- Part of the anchor that holds a robot's supply cord in its shell. If the robot falls, the cord catches it.
- Datum: the mounting face on two shell bosses, midway between them. x across the cord, y inward along it; mm.
- Bosses at x = ±7, for 2.6 mm thread-forming screws.
- The cord, 4 across, lies in a notch in the shell, 3.4 deep from the mounting face. This part closes the notch.
- A crimped metal stop on the cord, 7 across, has its bearing face at y = 3.5. Its axis is 1.7 from the mounting face, on the notch's side.
- Shell stubs stand at y = −3.6, beside each boss, up to 3 below the mounting face.
- The cord pulls toward −y with 450 N. The shell's notched wall takes about two thirds, this part the rest.
- It must come off when the cord is replaced. 30,000 a year.

About 150 N reaches this part from the stop, between two supports 14 mm apart. A plain bar carries it in bending.

The bar is 7 mm wide, so one edge meets the stop's face and the other lies 0.1 mm from the shell's stubs. Under load it settles on the stubs, which spares the screws. At 3 mm thick the section modulus is 3 × 7² / 6 = 24.5 mm³. The moment is 150 × 14 / 4 = 525 N mm, so the stress is 21 MPa, about half of what ABS yields at.

Pressed against its bosses, the bar also squeezes the 4 mm cord into the 3.4 mm notch, which keeps it from sliding in daily use.

ABS injection moulding suits such a simple bar. It has round ends, two 3 mm screw holes and 1° of draft. Two screws release it when the cord is changed.

CAD program (build123d, mm):

```python
"""Cord clamp, drawn upside down: the mounting face is z = 0, and z points away from the bosses."""

import math
from build123d import *

DRAFT = 1
MEDIUM = dict(d=2.6, length=8, head=4.9, high=2.2, pilot=2.1, clear=3, boss=5.6)
CLAMP_Y = -94.5
CLAMP_SPAN = 14
CLAMP_T = 3
CLAMP_W = 7


def lean(height, degrees=DRAFT):
    return abs(height) * math.tan(math.radians(degrees))


CLAMP_SCREWS = [(side * CLAMP_SPAN / 2, CLAMP_Y) for side in (1, -1)]
ON_BASE = (Align.CENTER, Align.CENTER, Align.MIN)


def pull(sketch, start, end, draft=DRAFT, mode=Mode.ADD, on=Location()):
    """Extrudes a sketch from one height to another; it narrows on its way by the draft."""
    for face in sketch.faces():
        face = face if face.normal_at().Z * (end - start) > 0 else -face
        extrude(on * Pos(0, 0, start) * face, amount=abs(end - start), taper=draft, mode=mode)


def posts(places, d, root, tip, draft=DRAFT, mode=Mode.ADD, on=Location()):
    """Round posts or pockets, d across at the tip and wider toward the root."""
    wide = d / 2 + lean(tip - root, draft)
    with Locations(*[on * Pos(x, y, min(root, tip)) for x, y in places]):
        if draft:
            Cone(*((wide, d / 2) if tip > root else (d / 2, wide)), abs(tip - root), align=ON_BASE, mode=mode)
        else:
            Cylinder(d / 2, abs(tip - root), align=ON_BASE, mode=mode)


def holes(places, d, mouth, end, lead_in=0, on=Location()):
    """Straight holes, with a chamfer at the mouth if asked."""
    posts(places, d, mouth, end, 0, Mode.SUBTRACT, on)
    if lead_in:
        posts(places, d, mouth, mouth + math.copysign(lead_in, end - mouth), 45, Mode.SUBTRACT, on)


def slot(a, b, width):
    with BuildSketch(mode=Mode.PRIVATE) as sketch:
        with Locations(Pos((a[0] + b[0]) / 2, (a[1] + b[1]) / 2) * Rot(0, 0, math.degrees(math.atan2(b[1] - a[1], b[0] - a[0])))):
            SlotCenterToCenter(math.dist(a, b), width)
    return sketch.sketch


with BuildPart() as clamp:
    pull(slot((-CLAMP_SPAN / 2, 0), (CLAMP_SPAN / 2, 0), CLAMP_W), 0, CLAMP_T)
    holes([(x, 0) for x, _ in CLAMP_SCREWS], MEDIUM["clear"], 0, CLAMP_T)

result = clamp.part
```
